- Stopper for the highest point of a small water circuit. Staff pull it off to let bubbles out, then push it back on.
- It closes a barbed spigot, 9 long and 5.8 across the barb, which wears a silicone sleeve 5 × 8 mm, 9 long.
- Datum: the spigot's root, on its axis.
- A flat wall runs parallel to the axis, 10 mm away. A hose 8 mm across runs parallel on another side, 19 mm away.
- Water pressure: 9.5 kPa, held for days.
- The water also fills latex tubes, which copper alloys spoil.
- Wet fingers, no tools; 4 a year.

The pressure is slight: on the socket's 49 mm² it pushes with 0.5 N. Friction on the silicone sleeve can hold that, so the cap needs no thread. It is turned from acetal rod, which brings no copper to the water.

The socket is 7.9 mm across. Over the barb this leaves 1.05 mm for a sleeve wall of 1.5 mm, so the silicone is squeezed all round and seals. At 10 mm deep the socket takes the whole 9 mm sleeve with 1 mm to spare.

For wet fingers the end is a 13 mm ball behind a 10.5 mm neck, so there is something to pull against. The ball clears the wall by 3.5 mm and the hose by 8.5 mm. The neck keeps 1.3 mm of wall round the socket. The whole cap is 18.5 mm long.

The part in CadQuery (millimetres):

```python
"""Bleed cap."""

import cadquery as cq

BARB_L = 9
BLEED_CAP = [(5.25, 0), (5.25, 8.2), (6.5, 12, -6.5), (0.5, 18.5, -6.5)]
WATER_HOSE = 8


def half_section(outline):
    """The sketch of a round piece, closed along its axis."""
    sketch = cq.Workplane("XZ").moveTo(0, outline[0][1])
    for x, z, *radius in outline:
        if radius:
            sketch = sketch.radiusArc((x, z), radius[0])
        else:
            sketch = sketch.lineTo(x, z)
    return sketch.lineTo(0, outline[-1][1]).close()


cap = (
    half_section(BLEED_CAP)
    .revolve(360, (0, 0, 0), (0, 1, 0))
    .faces("<Z")
    .workplane(origin=(0, 0, 0))
    .hole(WATER_HOSE - 0.1, BARB_L + 1)
)

result = cap
```
